Air at 7 bar tries to lift the cap off a glue cartridge. A small arm holds it down and swings aside when the cartridge is changed.

- It turns on a fixed shoulder screw, 8 mm in diameter, with 10 mm between the shelf below and the screw's 13 mm head.
- The cartridge's axis is 26.9 mm in front of the pivot. There an M4 thumb screw, 20 mm long, passes through the arm and presses on the cap, 4 mm below shelf level.
- The arm must swing 90 degrees to the right and stop by itself at both ends.
- A flat wall stands 7.1 mm behind the pivot and reaches at least 22 mm to either side.
- Upward force on the thumb screw: 276 N.
- Used by hand several times a day, near a 140 C heater.
- Quantity: 200 a year.

The wall behind the pivot can serve as both stops, so the arm's shape does the work and no pin is needed. I make the arm 14 mm wide, 7 mm either side of the pivot, 0.1 mm clear of the wall. Its rear left corner is square and blocks any turn to the left. The rear right corner has a 7 mm radius and rolls past; after 90 degrees the long right side lies against the wall.

It is milled from 6061-T6, 9.9 mm thick, so it turns freely in the screw's 10 mm. The pivot's hole is reamed to 8.03 mm. The thumb screw's M4 thread uses the full thickness.

The weakest section is at the pivot, where 6 mm of width remains beside the hole. There 276 N x 26.9 mm = 7.4 N m gives 76 MPa, a little over a quarter of the yield stress.

CAD program (OpenSCAD, mm):

```openscad
// Cap arm. Its thumb screw holds the air cap down against the pressure; it swings to the right to free the cartridge.
// Drawn in the carriage's coordinates: the pivot is at x = 0, y = 108.9, the shelf at z = 401, and the front looks to -y.

$fn = 96;
eps = 0.01;

PLATE = 8;
BRACKET_Y = 124;
CAP_ARM_W = 14;
CAP_ARM_Z = 401;
PIVOT_D = 8;  // ISO 7379 shoulder screw
PIVOT_L = 10;
PIVOT_Y = BRACKET_Y - PLATE - CAP_ARM_W / 2 - 0.1;
HEAD_Y = 82;

CAP_ARM_TOP = CAP_ARM_Z + PIVOT_L - 0.1;

half = CAP_ARM_W / 2;
thickness = CAP_ARM_TOP - CAP_ARM_Z;


// Holes go down from the origin.
module tap(m, depth) {
    translate([0, 0, -depth - eps])
        cylinder(d = m, h = depth + 2 * eps);
}

module ream(d, depth, chamfer = 0.4) {
    translate([0, 0, -depth - eps])
        cylinder(d = d, h = depth + 2 * eps);
    translate([0, 0, -chamfer])
        cylinder(d1 = d, d2 = d + 2 * (chamfer + eps), h = chamfer + eps);
}

// Round at both ends, with one square corner at the back left.
module outline() {
    hull() {
        translate([0, HEAD_Y]) circle(r = half);
        translate([0, PIVOT_Y]) circle(r = half);
        translate([-half, PIVOT_Y]) square(half);
    }
}

difference() {
    translate([0, 0, CAP_ARM_Z])
        linear_extrude(height = thickness) outline();
    translate([0, HEAD_Y, CAP_ARM_TOP]) tap(4, thickness);
    translate([0, PIVOT_Y, CAP_ARM_TOP]) ream(PIVOT_D + 0.03, thickness);
}
```
